This bulkhead closes the rear of a drone's body and carries its pusher motor. Coordinates: x aft, y from the centreline, z up from the ground.

- It stands between x 338 and 342, bonded inside a shell about 80 mm wide and reaching from z 186 to 350.
- The motor's axis is at y 0, z 313. Its cross-shaped bracket has four M4 screws on a 30 mm radius, at 45°. Threads are in a plate on the front face.
- Three motor leads pass within 19 mm of the axis.
- A tail cowl has 6 mm pegs at y ±32, z 313, and M3 screws at y 0, z 222 and 260.
- Two shelf arms end in tabs 12 x 3 mm at y ±16, from z 250 to 253. A yoke's upright tab, 3 x 12 mm, is at y 0, from z 196 to 208.
- Motor: about 0.4 kg, 24 N of thrust in fast flight, 1.2 N m of torque.
- Required: 120 a year.

Everything here lies in one plane, so I laser-cut it from 4 mm birch plywood. It bonds well to its neighbours and needs no tool.

The motor's torque is small at the screws: 1.2 N m / (4 x 0.03 m) = 10 N each. They get 4.5 mm holes. A 40 mm hole in the middle passes the leads and still leaves almost 8 mm of wood to each screw hole.

The cowl's peg holes are 6.4 mm, loose enough to enter while its two screws draw it home. Slots with 0.1 mm of play a side take the shelf and yoke tabs. They set the bulkhead square to the body before the glue cures.

Four rounded windows beside the cowl screws save weight. The wood round the slots stays at least 5 mm wide above and below.

The model, in OpenSCAD:

```openscad
// Firewall.

$fn = 96;

SIDES = [-1, 1];  // left, right
GLUE = 0.1;  // bond line
PLY = 3;  // thickness of the shelf's and yoke's tabs
TAB = 12;  // plywood tabs, and their play a side
TAB_PLAY = 0.1;
// x, half width, low, high, middle, power above, power below, lean
POD = [
    [-622, 3, 212, 218, 215, 2, 2, 0], [-620, 8, 208, 224, 215, 2.2, 2, 0],
    [-613, 17, 202, 235, 216, 2.7, 2.1, 0.03], [-598, 29, 194, 250, 218, 3.6, 2.2, 0.06],
    [-560, 48, 183, 277, 223, 4.8, 2.4, 0.1], [-510, 63, 176, 306, 231, 5.4, 2.6, 0.13],
    [-457, 73, 172, 332, 239, 5.4, 2.7, 0.16], [-400, 80, 170, 355, 247, 5, 2.8, 0.19],
    [-360, 83, 170, 364, 252, 4.4, 2.8, 0.19], [-300, 86, 170, 367, 255, 3.7, 2.8, 0.17],
    [-220, 87, 170, 373, 258, 3.3, 2.8, 0.14], [-140, 87, 171, 388, 262, 3, 2.8, 0.14],
    [-50, 86, 172, 402, 268, 2.9, 2.8, 0.14], [20, 84, 173, 400, 274, 2.9, 2.8, 0.13],
    [110, 77, 174, 383, 284, 2.9, 2.8, 0.1], [200, 65, 175, 370, 295, 2.9, 2.7, 0.08],
    [290, 49, 178, 358, 306, 2.7, 2.5, 0.04], [335, 42, 182, 352, 311, 2.5, 2.3, 0],
    [357, 38, 195, 349, 313, 2.4, 2.2, 0], [368, 36, 236, 347, 313, 2.3, 2.1, 0],
    [378, 33, 266, 345, 313, 2.1, 2, 0], [390, 30, 283, 343, 313, 2, 2, 0]
];
SHELL = 1;
COWL_SCREW_ZS = [222, 260];
COWL_PEG_Y = 32;
COWL_PEG_D = 6;
POD_DRAFT = tan(1.5);  // at crown and keel
ROOM = SHELL + GLUE;
FIREWALL_X = 338;
FIREWALL = 4;
SHELF_Z = 250;
SHELF_ARM_Y = 16;
YOKE_TAB_Z = 196;
PUSHER_Z = 313;
CROSS_R = 30;

// Sum of the first n values.
function sum(v, n) = n > 0 ? v[n - 1] + sum(v, n - 1) : 0;

// Cubic from a to b over a span h, with slopes p and q; t runs from 0 to 1.
function hermite(t, h, a, b, p, q) =
    (1 + 2 * t) * pow(1 - t, 2) * a + t * pow(1 - t, 2) * h * p
    + t * t * (3 - 2 * t) * b + t * t * (t - 1) * h * q;

// Slope at point i of the smooth cubic spline through p, with spans h and given end slopes.
function sweep(p, h, first, i) =
    i == 0 ? [0, first] :
    let (back = sweep(p, h, first, i - 1),
         w = 2 * (h[i - 1] + h[i]) - h[i] * back[0])
    [h[i - 1] / w,
     (3 * (h[i] / h[i - 1] * (p[i] - p[i - 1]) + h[i - 1] / h[i] * (p[i + 1] - p[i]))
      - h[i] * back[1]) / w];

function slope(p, h, first, last, i) =
    i == len(h) ? last :
    let (s = sweep(p, h, first, i))
    s[1] - s[0] * slope(p, h, first, last, i + 1);

// Rows at even steps, on curves that pass through the given ones and never overshoot them.
function fair(rows, count) =
    let (n = len(rows) - 1,
         steps = [for (i = [0:n - 1]) let (d = rows[i + 1] - rows[i])
             pow(norm([d[0], max(abs(d[1]), abs(d[2]), abs(d[3]))]), 0.7)],
         rates = [for (i = [0:n - 1]) (rows[i + 1] - rows[i]) / steps[i]],
         slopes = [for (i = [0:n])
             i == 0 ? rates[0] :
             i == n ? rates[n - 1] :
             [for (j = [0:len(rows[0]) - 1]) let (p = rates[i - 1][j], q = rates[i][j])
                 p * q > 0 ? 2 * p * q / (p + q) : 0]],
         starts = [for (i = [0:n]) sum(steps, i)])
    [for (i = [0:count - 1])
        let (s = i * starts[n] / (count - 1),
             k = max([for (j = [0:n - 1]) if (j == 0 || s > starts[j]) j]))
        hermite((s - starts[k]) / steps[k], steps[k],
                rows[k], rows[k + 1], slopes[k], slopes[k + 1])];

// Evenly spaced points from the side of a section to its keel or crown.
function quarter(x, half, mid, reach, power, slant, count) =
    let (fine = [for (k = [0:200])
             let (a = k * 0.45,
                  r = pow(pow(abs(cos(a)), power) + pow(sin(a), power), 1 / power),
                  c = cos(a) / r,
                  s = sin(a) / r,
                  y = half * c * (1 - slant * s * s))
             [x, y, mid + (reach - sign(reach) * POD_DRAFT * y) * s]],
         run = [for (k = 0, s = 0; k <= 200;
                     s = k < 200 ? s + norm(fine[k + 1] - fine[k]) : s, k = k + 1) s],
         ys = [for (k = [0:200]) [run[k], fine[k].y]],
         zs = [for (k = [0:200]) [run[k], fine[k].z]])
    [fine[0],
     for (k = [1:count - 1]) let (s = run[200] * k / count) [x, lookup(s, ys), lookup(s, zs)],
     [x, 0, mid + reach]];

// Points up the right side of one fuselage section, from keel to crown.
function pod_side(row, count = 8) =
    let (x = row[0], half = row[1], low = row[2], high = row[3], mid = row[4],
         below = quarter(x, half, mid, low - mid, row[6], 0, count),
         above = quarter(x, half, mid, high - mid, row[5], row[7], count))
    concat([for (i = [count:-1:1]) below[i]], above);

// Outward normal at point j of row i of the fuselage's right side.
function pod_normal(net, i, j) =
    let (row = net[i],
         n = len(row) - 1,
         before = j == 0 ? [row[1].x, -row[1].y, row[1].z] : row[j - 1],
         after = j == n ? [row[n - 1].x, -row[n - 1].y, row[n - 1].z] : row[j + 1],
         v = cross(after - before, net[min(i + 1, len(net) - 1)][j] - net[max(i - 1, 0)][j]))
    v / norm(v);

// The right side of a section, from keel to crown, as points and their slopes;
// a flat one stays in its plane.
function pod_arc(net, i, depth, flat) =
    let (n = len(net[i]) - 1,
         side = [for (j = [0:n])
             let (v = pod_normal(net, i, j),
                  p = net[i][j] - depth * (flat ? [0, v.y, v.z] / max(1 - v.x * v.x, 0.3) : v))
             [p.x, j == 0 || j == n ? 0 : p.y, p.z]],
         first = [0, 1, POD_DRAFT] * norm(side[1] - side[0]),
         last = [0, -1, POD_DRAFT] * norm(side[n] - side[n - 1]),
         h = [for (j = [1:n]) 1])
    [side, [for (j = [0:n]) slope(side, h, first, last, j)]];

// Fine points along an arc.
function arc_points(arc, fineness = 12) =
    let (side = arc[0], ways = arc[1], n = len(side) - 1)
    [for (j = [0:n - 1], k = [0:fineness - 1])
        hermite(k / fineness, 1, side[j], side[j + 1], ways[j], ways[j + 1]),
     side[n]];

// Control points of an arc's spline.
function arc_poles(arc) =
    let (side = arc[0], ways = arc[1], n = len(side) - 1)
    [side[0],
     side[0] + ways[0] / 3,
     for (j = [1:n - 1]) 2 * side[j] - side[j + 1] + (2 * ways[j] + ways[j + 1]) / 3,
     side[n] - ways[n] / 3,
     side[n]];

// Distance between two sections, over the control points of both their sides.
function spread(a, b) =
    let (d = b - a,
         squares = [for (v = d) v * v])
    sqrt(2 * sum(squares, len(squares)) - squares[0]);

// End slopes, scaled so that the crown keeps the pace of its last stretch.
function paced(ways, rates) =
    let (crown = len(ways) - 1)
    ways * (norm(rates[crown]) / norm(ways[crown]));

// Where a lengthwise curve of the fuselage crosses x, as [y, z].
function crossing(x, h, a, b, p, q, lo = 0, hi = 1, n = 30) =
    let (t = (lo + hi) / 2, at = hermite(t, h, a, b, p, q))
    n == 0 ? [at.y, at.z] :
    at.x < x ? crossing(x, h, a, b, p, q, t, hi, n - 1) :
    crossing(x, h, a, b, p, q, lo, t, n - 1);

// The right half of the fuselage's outline at x1, depth under its skin.
function pod_section(depth, x0, x1) =
    let (net = [for (row = fair(POD, 49)) pod_side(row)],
         from = max(len([for (row = net) if (row[0].x <= x0) 1]) - 2, 0),
         to = len([for (row = net) if (row[0].x <= x1) 1]) + 1,
         arcs = [for (i = [from:to]) pod_arc(net, i, depth, i == from || i == to)],
         rows = [for (arc = arcs) arc_points(arc)],
         poles = [for (arc = arcs) arc_poles(arc)],
         n = len(rows) - 1,
         h = [for (i = [0:n - 1]) spread(poles[i], poles[i + 1])],
         rates = [for (i = [0:n - 1]) (rows[i + 1] - rows[i]) / h[i]],
         first = paced(rates[0] + h[0] / (h[0] + h[1]) * (rates[0] - rates[1]), rates[0]),
         last = paced(rates[n - 1]
                      + h[n - 1] / (h[n - 1] + h[n - 2]) * (rates[n - 1] - rates[n - 2]),
                      rates[n - 1]),
         k = n - 2,
         p = slope(rows, h, first, last, k),
         q = slope(rows, h, first, last, k + 1))
    [for (j = [0:len(rows[0]) - 1])
        crossing(x1, h[k], rows[k][j], rows[k + 1][j], p[j], q[j])];

// A rounded rectangle.
module window(u0, u1, v0, v1, radius = 0) {
    if (radius > 0)
        offset(r = radius) offset(delta = -radius)
            translate([u0, v0]) square([u1 - u0, v1 - v0]);
    else
        translate([u0, v0]) square([u1 - u0, v1 - v0]);
}

// The outline that fills the fuselage at the plate's narrower face.
module frame_blank(x, thick = PLY, depth = ROOM + 0.05) {
    half = pod_section(depth, x, x + thick);
    polygon(concat(half, [for (i = [len(half) - 2:-1:1]) [-half[i].x, half[i].y]]));
}

module frame_slots(y, z, high = PLY, wide = TAB) {
    for (side = SIDES)
        window(side * y - wide / 2 - TAB_PLAY, side * y + wide / 2 + TAB_PLAY,
               z - TAB_PLAY, z + high + TAB_PLAY);
}

module frame_holes(d, places) {
    for (p = places) translate(p) circle(d = d);
}

function cross_points(radius) =
    [for (p = [[1, 1], [-1, 1], [-1, -1], [1, -1]]) p * radius / sqrt(2)];

module wall() {
    difference() {
        frame_blank(FIREWALL_X, FIREWALL);
        frame_holes(40, [[0, PUSHER_Z]]);
        frame_holes(4.5, [for (p = cross_points(CROSS_R)) p + [0, PUSHER_Z]]);
        frame_holes(3.4, [for (z = COWL_SCREW_ZS) [0, z]]);
        frame_holes(COWL_PEG_D + 0.4, [for (side = SIDES) [side * COWL_PEG_Y, PUSHER_Z]]);
        frame_slots(SHELF_ARM_Y, SHELF_Z);
        window(-PLY / 2 - TAB_PLAY, PLY / 2 + TAB_PLAY,
               YOKE_TAB_Z - TAB_PLAY, YOKE_TAB_Z + TAB + TAB_PLAY);
        for (side = SIDES, z = [[220, SHELF_Z - 6], [SHELF_Z + PLY + 6, 280]])
            window(side * 16 - 7, side * 16 + 7, z[0], z[1], 6);
    }
}

translate([FIREWALL_X, 0, 0])
    rotate([90, 0, 90])
        linear_extrude(height = FIREWALL)
            wall();
```
